A chain link is closed at the rear by this plate after its pins have gone through two roller links, and a fitter must be able to take it off by hand. The pins stand at x ±12.7 mm from the midpoint between them. Each offers a 7.47 mm journal with a shoulder in front; a retaining clip 12 mm across sits behind, its face 3.15 mm from that shoulder. The next links' pins are 25.4 mm further along, with plates in the same plane. On the tool side a screw is reached from behind, so nothing may extend past 13 mm from the pin line. Half of a 1.5 kN chain pull, 750 N, passes through the plate. It lives in oil and coolant mist, and the yearly need is 600.

With 3.15 mm between shoulder and clip, a plate of 3 mm leaves 0.15 mm of play, enough to push the clips on by hand. Rolled sheet can be 0.2 mm thicker than its nominal size, which would keep the clips out of their grooves, so any plate over 3.05 mm after hardening is ground down to 3 mm. The holes are 7.5 mm, 0.03 mm over the journals, so the plate slides off without a puller.

The outline is a figure of eight: two R10 lobes joined by a waist with R15 flanks. The lobes end 10 mm from the pin line, clear of the screw, and 5.4 mm from the next plate. The waist is 13.1 mm wide, or 39 mm² of steel, so it is no weaker than the section through a hole. That section is (20 − 7.5) × 3 = 37.5 mm² and sees 20 MPa.

I use 42CrMo4, laser cut, hardened, and ground in the bores. The stress does not call for hardening, but the bores carry the pins' load on a sliding fit and should not wear.

The model, in OpenSCAD:

```openscad
// Cover plate.

$fn = 96;

PITCH = 25.4;
PIN_XS = [-PITCH / 2, PITCH / 2];
PLATE_T = 3;
LOBE_R = 10;
WAIST_R = 15;
COVER_HOLE_D = 7.5;
eps = 0.01;

// Points from angle a0 towards a1; the next arc supplies the end point.
function arc(centre, r, a0, a1) = [
    for (i = [0 : $fn - 1])
        let (a = a0 + (a1 - a0) * i / $fn)
        centre + r * [cos(a), sin(a)]
];

// Two lobes and a waist.
module cover_outline() {
    waist_y = sqrt(pow(LOBE_R + WAIST_R, 2) - pow(PITCH / 2, 2));
    tangent_a = atan2(waist_y, PITCH / 2);

    polygon(concat(
        arc([PIN_XS[1], 0], LOBE_R, tangent_a - 180, 180 - tangent_a),
        arc([0, waist_y], WAIST_R, -tangent_a, tangent_a - 180),
        arc([PIN_XS[0], 0], LOBE_R, tangent_a, 360 - tangent_a),
        arc([0, -waist_y], WAIST_R, 180 - tangent_a, tangent_a)
    ));
}

difference() {
    linear_extrude(height = PLATE_T)
        cover_outline();
    for (x = PIN_XS)
        translate([x, 0, -eps])
            cylinder(d = COVER_HOLE_D, h = PLATE_T + 2 * eps);
}
```
